Two hoops protect the engine of a tracked carrier if it rolls down a bank. Each stands on two short legs, and the leg is yours.

Take the post's outer face as x = 0, the hull's top edge as z = 0, and the middle of the post's bolts as y = 0. The leg stands against the post, which has M12 threads at z = 40 and 78. Each bolt comes from outside through a 19 mm spacer tube that crosses the leg. The next tube of the hoop measures 127 mm in y by 50.8 mm, with 6 mm corners, and leans inward by 23°. The outer faces of the two meet at x = 50.8, z = 112. A lift arm's hub swings up to 8 mm below z = 0. The hull's sill, with its top at z = 0, runs under 69 mm of the leg's width.

Worst case: the machine lies on its hoops, and one hoop takes half its weight with a 500 kg implement on each of its two lifts, 11 kN, sideways at its top, z = 448. Its two legs share that. 240 a year.

The tube above sets the outside at 127 × 50.8 mm, so I saw the leg from the same S355 box tube and choose a 3 mm wall. With 5.5 kN sideways, 370 mm above the upper bolt, the section through the bolt holes sees at most about 130 MPa.

The foot is cut square at z = 0, on the sill and clear of the lift arm's hub. The top is mitred at 11.5°, half of the 23° lean, so that both tubes show the same outline at the joint and can be welded all round. That makes the leg 107 mm long on its axis.

Two 19.4 mm holes go right through both wide walls, 40 and 78 mm above the foot. The spacer tubes are welded into them and take the squeeze of the bolts, which would otherwise dent a 3 mm wall. The tubes measure 19.05 mm outside. Holes of that same width would leave no play to slip them in; 19.4 mm leaves 0.35 mm.

The model, in build123d:

```python
"""Hoop leg. The origin is the middle of its foot: x runs along the 127 mm width (the brief's y, reversed),
y points away from the post (the brief's x less 25.4), and z is the brief's."""

import math
from functools import cache
from build123d import *

Y = Vector(0, 1, 0)
Z = Vector(0, 0, 1)
PLATE_19 = 19.05
TUBE_WALL = 3
TUB_X = 296
TUB_Z = 640
HOOP_W = 127
HOOP_D = 50.8
HOOP_R = 6
HOOP_IN = TUB_X + PLATE_19
HOOP_X, HOOP_Z = HOOP_IN + HOOP_D, 1088
HOOP_LINE = [(HOOP_X, TUB_Z), (HOOP_X, 752), (238, 1054), (185, HOOP_Z), (-185, HOOP_Z)]  # outside of the tubes
HOOP_BOLT_Z = (680, 718)
FERRULE_D, FERRULE_HOLE = 19.05, 19.4  # the spacer tube, and its hole with play to slip it in


def at(origin, z=Z, x=None):
    """A place with its z axis along z."""
    return Location(Plane(origin=origin, x_dir=x, z_dir=z))


def rod(d, start, way, length):
    return Solid.make_cylinder(d / 2, length, Plane(origin=start, z_dir=way))


def cut(*tools):
    add(list(tools), mode=Mode.SUBTRACT)


def pierce(d, points, way, reach=8):
    """Round holes along way, reaching so far to either side of each point."""
    cut(*[rod(d, Vector(p) - way * reach, way, 2 * reach) for p in points])


def box_tube(w, h, wall, r, start, end, bevels=(0, 0)):
    """Box tube along z, each end sawn at a bevel about x."""
    with BuildPart() as tube:
        with BuildSketch(Plane.XY.offset(start - h)):
            RectangleRounded(w, h, r)
            RectangleRounded(w - 2 * wall, h - 2 * wall, r - wall, mode=Mode.SUBTRACT)
        extrude(amount=end - start + 2 * h)
        for z, bevel, keep in zip((start, end), bevels, (Keep.TOP, Keep.BOTTOM)):
            split(bisect_by=Plane(origin=(0, 0, z), z_dir=(0, -math.tan(math.radians(bevel)), 1)), keep=keep)
    return tube.part


def hoop_tube(k):
    """Place, length on the axis and bevels of the k-th tube of a hoop, counted from the left foot."""
    line = [Vector(x, 0, z) for x, z in HOOP_LINE + [(-HOOP_LINE[2][0], HOOP_LINE[2][1])]]
    ways = [(b - a).normalized() for a, b in zip(line, line[1:])]
    start, end = ways[k].get_angle(ways[max(k - 1, 0)]) / 2, ways[k].get_angle(ways[k + 1]) / 2
    short = [HOOP_D / 2 * math.tan(math.radians(a)) for a in (start, end)]
    origin = line[k] + ways[k] * short[0] - Y.cross(ways[k]) * HOOP_D / 2
    return at(origin, ways[k], -Y), (line[k + 1] - line[k]).length - sum(short), (-start, end)


def hoop_piece(k):
    _, length, bevels = hoop_tube(k)
    return box_tube(HOOP_W, HOOP_D, TUBE_WALL, HOOP_R, 0, length, bevels)


@cache
def make_hoop_leg():
    with BuildPart() as leg:
        add(hoop_piece(0))
        pierce(FERRULE_HOLE, [(0, 0, z - TUB_Z) for z in HOOP_BOLT_Z], Y, HOOP_D)
    return leg.part


result = make_hoop_leg()
```
